Job: hold a quadcopter's power plug and its capacitor at the tail, so that neither hangs on its solder joints. Datum: midway between the two rear posts, at their feet; +y is rearward, z up.

- Posts: 5 mm in diameter, at (±14.5, 0). They are loose spacers, dropped in from above after this part. A side wall's 7.2 mm sleeve stands 3 mm above the foot of each, on this part.
- Capacitor: 6.3 mm in diameter, 11 mm long, lying along y from y = 0 at x = 7.2, z = 0.4. Its leads go forward to a board, and this part slides over it from behind.
- Plug: XT60, 15.7 x 8.2 mm with two bevelled corners, both at its -x end, 16 mm long. Its back is centred at (-5, 8.5, 3.1). It points rearward, 15° down and 15° toward -x. Two solder cups, 4.8 mm across and 7.2 mm apart, leave its back.
- Frame plate: its top is 2 mm below the posts' feet, which stand on nuts. Behind y = -1.5 it is cut away between the two ears that carry the posts, 21 to 23 mm apart.

The pilot plugs a battery in and out by hand at every flight. Dry weather; 400 a year.

The plug's axis is tilted two ways while the capacitor and posts stay square. Powder printing in PA12 builds that in one piece, where milling would need several set-ups.

A flat web 3 mm high joins two collars, 7.2 mm across, which fit the posts with 0.2 mm of play for glue. Their height is the seat that the side walls need. The capacitor's bore cuts the web right through, so only the ring round it, with 1.2 mm walls, ties the +x collar to the rest. The slot for the solder cups runs on into the web and leaves 0.9 mm under it next to the plug's wall.

The plug sits in a keyed sleeve 10 mm long with 1.2 mm walls, so 6 mm of the plug stands out of it. Its back rests on a 1.2 mm wall, which takes the push of plugging in; glue takes the pull. A slot 5.2 mm wide in that wall lets the solder cups through, and the sleeve's mouth has a small lead-in.

The capacitor lies in a ring 7.5 mm long with a 6.5 mm bore, and is glued there. The bore is open at both ends, so the bracket slides on from behind after the capacitor is soldered.

The part in CadQuery (millimetres):

```python
"""Tail bracket. Sits round the feet of the rear posts and holds the power plug and the capacitor, so that neither hangs on its leads.
The origin is the quadcopter's own; the brief's datum lies at (0, 22, 26), with the same axes."""

import cadquery as cq

PACK_H = 17
STRAP_T = 1
PAD_T = 2
GRIP_T = 1
PLATE_T = 3
POST_X = 14.5
POST_Y = 22
NUT_H = 2
SPACER_D = 5
PACK_TOP = STRAP_T + PACK_H
PLATE_Z = PACK_TOP + GRIP_T + PAD_T
DECK = PLATE_Z + PLATE_T  # top of the arms
SKIRT_POST = 7.2
GROMMET_H = 1.8
M2_NUT_H = 1.6
DRIVE_Z = DECK + M2_NUT_H + GROMMET_H
CAP_D = 6.3
CAP_L = 11
CAP_X, CAP_Y, CAP_Z = 7.2, 22, DRIVE_Z - 1  # where the can begins
XT60_W = 15.7
XT60_H = 8.2
XT60_KEY = 2.6
XT60_PITCH = 7.2
XT60_MALE = 16
CUP_D, CUP_L = 4.8, 4.5  # the solder cups in their heat-shrink
XT60_X, XT60_Y, XT60_Z, XT60_SLOPE, XT60_YAW = -5, 30.5, 29.1, 15, 15  # it points down and toward the pack's leads
BRACKET_H, BRACKET_WALL, BRACKET_Y, BRACKET_PLAY = 3, 1.2, 33, 0.2
HOLDER_L, RING_L = 10, 7.5  # round the plug and round the capacitor


def xt60_section(less=0):
    """An XT60's outline, keyed by two bevels at its minus pole."""
    x, y = XT60_W / 2 - less, XT60_H / 2 - less
    key = XT60_KEY - 0.6 * less
    return [(x, -y), (x, y), (key - x, y), (-x, y - key), (-x, key - y), (key - x, -y)]


XT60 = cq.Location((XT60_X, XT60_Y, XT60_Z), (0, 0, 1), XT60_YAW) * cq.Location((0, 0, 0), (1, 0, 0), -90 - XT60_SLOPE)

foot, r, posts = DECK + NUT_H, SKIRT_POST / 2, [(side * POST_X, POST_Y) for side in (1, -1)]
can = cq.Workplane("XZ", origin=(CAP_X, CAP_Y + CAP_L, CAP_Z))
plug = cq.Workplane(cq.Plane(XT60))
holder, seat = xt60_section(-BRACKET_WALL - BRACKET_PLAY / 2), xt60_section(-BRACKET_PLAY / 2)

base = cq.Workplane("XY", origin=(0, 0, foot))
outline = [(side * x, y) for side in (1, -1) for x, y in ((POST_X, POST_Y - 0.5), (POST_X + r - 0.5, POST_Y + 1.8), (CAP_X + CAP_D / 2, BRACKET_Y))[::side]]
bracket = (
    base.polyline(outline).close().extrude(BRACKET_H)
    .union(base.pushPoints(posts).circle(r).extrude(BRACKET_H))
    .cut(base.pushPoints(posts).circle((SPACER_D + BRACKET_PLAY) / 2).extrude(BRACKET_H))
)
bracket = bracket.union(can.circle((CAP_D + BRACKET_PLAY) / 2 + BRACKET_WALL).extrude(RING_L))
bracket = bracket.union(plug.workplane(offset=-BRACKET_WALL).polyline(holder).close().extrude(HOLDER_L + BRACKET_WALL))
bracket = bracket.cut(plug.polyline(seat).close().extrude(XT60_MALE))  # the plug's back stops on the wall that is left
cup_d = CUP_D + 2 * BRACKET_PLAY
bracket = bracket.cut(plug.slot2D(XT60_PITCH + cup_d, cup_d).extrude(-3 * CUP_L))
bracket = bracket.cut(can.circle((CAP_D + BRACKET_PLAY) / 2).extrude(CAP_L + 1))
lead_in = (
    plug.workplane(offset=HOLDER_L - 0.6).polyline(seat).close()
    .workplane(offset=0.6).polyline(xt60_section(-BRACKET_PLAY / 2 - 0.3)).close()
    .loft(combine=False)
)
bracket = bracket.cut(lead_in)

result = bracket
```
